Any pole of a three-pole, 600 V breaker must release one common latch. This part joins the three trip units, insulates them and turns 8°. Datum: its axis at the middle pole; "back" is toward the load end.
- Poles at 0 and ±38.1 mm; 3.5 mm walls at ±19.05 mm have 5.3 mm seats.
- At each pole a bimetal's screw pushes forward, 7.5 mm up and 5.7 mm back.
- Three armature plates lie 5.3 mm back, with 2.6 mm holes at axis height, ±4 mm from each pole.
- A latch plate, 16 x 1.5 mm, shares the middle holes, its front face on the axis.
- A 4 mm return spring pushes up at 49.5 mm across, 8.5 forward, 1.5 down; its pillar, 3.15 below the axis, ends the swing.
- Cover ribs from 7.4 mm up back the outer poles against an overheated bimetal's estimated 120 N.
- 3,000 a year.

The bar touches parts of three phases, so it is moulded in BMC, an insulator. Every recess and rivet hole lies along the draw, so nothing is drilled after compression moulding.

Two 5 mm journals turn in the 5.3 mm seats. The thicker bar sections end about 0.4 mm from the walls and locate it sideways.

A finger 10 mm high stands at each pole, 0.4 mm from its bimetal's screw. The outer fingers are 7 mm wide and reach the cover's ribs, which take the push of an overheated bimetal. The middle finger is 24 mm wide. The latch lies in a recess there that leaves only 3.8 mm of the 5.3 mm thickness, and a 7 mm finger would stand wholly on that thin part. The recess brings the latch's face onto the axis.

A tab reaches 12 mm over the return spring. At 8° its end drops 12 × sin 8° = 1.7 mm, onto the pillar.

The part in CadQuery (millimetres):

```python
"""Trip bar. Drawn as moulded: z points to the load end, y to the cover."""

import cadquery as cq

T = 1.5
DRAFT = 1
SEAM = 62
PITCH = 38.1
POLES, PARTITIONS = (-PITCH, 0, PITCH), (-PITCH / 2, PITCH / 2)
CALIBRATION_Z = 69.5
TRIP_BAR = (-33, SEAM)
BAR_T = 5.3
BAR_RIVETS = (-4, 4)
JOURNAL = 5
FINGER_H = CALIBRATION_Z - SEAM + 2.5
TRIP_SPRING = (49.5, TRIP_BAR[0] + 8.5, 50.5)


def block(x0, x1, y0, y1, height, r=0, draft=DRAFT):
    """A block standing on z = 0, narrowing upward."""
    plan = cq.Sketch().rect(x1 - x0, y1 - y0)
    if r:
        plan = plan.vertices().fillet(r).reset()
    return (
        cq.Workplane("XY", origin=((x0 + x1) / 2, (y0 + y1) / 2, 0))
        .placeSketch(plan)
        .extrude(height, taper=draft)
    )


def downward(x, z):
    return cq.Workplane(cq.Plane(origin=(x, 0, z), xDir=(1, 0, 0), normal=(0, 0, -1)))


x = TRIP_SPRING[0]
body = cq.Workplane("XY")
for x0, x1 in ((-47, -21.2), (-16.9, 16.9), (21.2, x + 3)):
    body = body.union(block(x0, x1, -4, 4, BAR_T))
for at in PARTITIONS:
    body = body.union(
        cq.Workplane("YZ", origin=(at - 3.8, 0, 0)).circle(JOURNAL / 2).extrude(2 * 3.8)
    )
for at, half in zip(POLES, (3.5, 12, 3.5)):  # the middle finger bridges the latch's seat
    body = body.union(block(at - half, at + half, 0, FINGER_H, BAR_T, r=1))

# the spring's tab, which also ends the swing
body = body.union(downward(x, 0).rect(2 * 2.8, 2 * 1.65).extrude(12, taper=DRAFT))

# puts the latch's edge under the axis
body = body.cut(block(-8.3, 8.3, -6, 4.3, T, draft=3))

for at in POLES:
    for u in BAR_RIVETS:
        body = body.cut(downward(at + u, BAR_T).circle(2.8 / 2).extrude(BAR_T, taper=DRAFT))

result = body
```
